- Clear headlight at each front corner of a toy drone. It holds the lamp and forms part of the outside.
- Datum: the beam axis, with y = 0 at the front face and y positive to the rear.
- Opening, shared by two body shells: 8.6 wide × 9.6 high at the front, growing evenly to 10.2 × 12.0 at y 10.2. The shells meet 0.8 below the axis, where the opening is widest.
- Ribs of both shells stand at y 10.5.
- Lamp: ø3 with a round nose, 5.2 long including a flange ø3.8 × 1, leads to the rear. It is glued in.
- No screws; it is laid into the lower shell before the upper one closes.
- One shape for left and right, 200,000 a year.

Since the opening narrows toward the front and ribs wait behind, the lens needs no fastening of its own: a tapered block can't leave either way once the shells are shut.

It is clear polycarbonate, moulded along the beam. The outside is faceted, 8.4 × 9.4 mm at the front and 10 × 11.8 at the back, which leaves 0.1 mm to the shells all round. Its widest line lies on the shells' joint, so it drops into the lower one and the upper one closes over it.

The front 4.2 mm is solid but for a 3.06 mm hole for the lamp. The lamp's flange seats on the inner face, where glue holds it, and its tip then ends level with the front. Over the last 2 mm the hole flares to 6 mm. Bare clear plastic reflects little, so the flare doesn't gather the beam: most of the side light that meets it passes into the block. Behind that the block is hollowed to walls of 0.95 mm, which saves material and leaves room for the leads. Left and right are the same piece.

CAD program (CadQuery, mm):

```python
"""Headlight lens: the beam axis is x = z = 0, z is up, and the front face lies at y = -55.2."""

import cadquery as cq

SPLIT = 26
HEADLIGHT_Y = (-55.2, -45)
HEADLIGHT_Z = 26.8
HEADLIGHT_FRONT, HEADLIGHT_BACK = (4.2, 4.7), (5, 5.9)  # half width, half height


def whole(half):
    """A half outline from bottom to top, with its mirror image."""
    return [*half, *((-x, z) for x, z in reversed(half) if x)]


def nacelle(grow=0.0, past=0.0):
    """The headlight's faceted body about its lamp, which shines along -y."""
    sections, length = [], HEADLIGHT_Y[1] - HEADLIGHT_Y[0]
    for y in (HEADLIGHT_Y[0] - past, HEADLIGHT_Y[1] + past):
        w, h = (a + (b - a) * (y - HEADLIGHT_Y[0]) / length + grow for a, b in zip(HEADLIGHT_FRONT, HEADLIGHT_BACK))
        half = [(w - 1.6, -h), (w - 0.2, 1.4 - h), (w, SPLIT - HEADLIGHT_Z), (w - 0.2, h - 1.4), (w - 1.6, h)]
        sections.append(cq.Wire.makePolygon([cq.Vector(x, y, z) for x, z in whole(half)], close=True))
    return cq.Workplane(obj=cq.Solid.makeLoft(sections, ruled=True))


front = HEADLIGHT_Y[0]
cavity = nacelle(-0.95, 1).intersect(
    cq.Workplane("XY", origin=(0, front + 4.2, 0)).box(20, 10, 20, centered=(True, False, True))
)

# the lamp's hole and its flare
lamp = (
    cq.Workplane("XY")
    .polyline([(0, front + 5), (1.53, front + 5), (1.53, front + 2), (3, front), (0, front)])
    .close()
    .revolve(360, (0, 0, 0), (0, 1, 0))
)

result = nacelle().cut(cavity).cut(lamp)
```
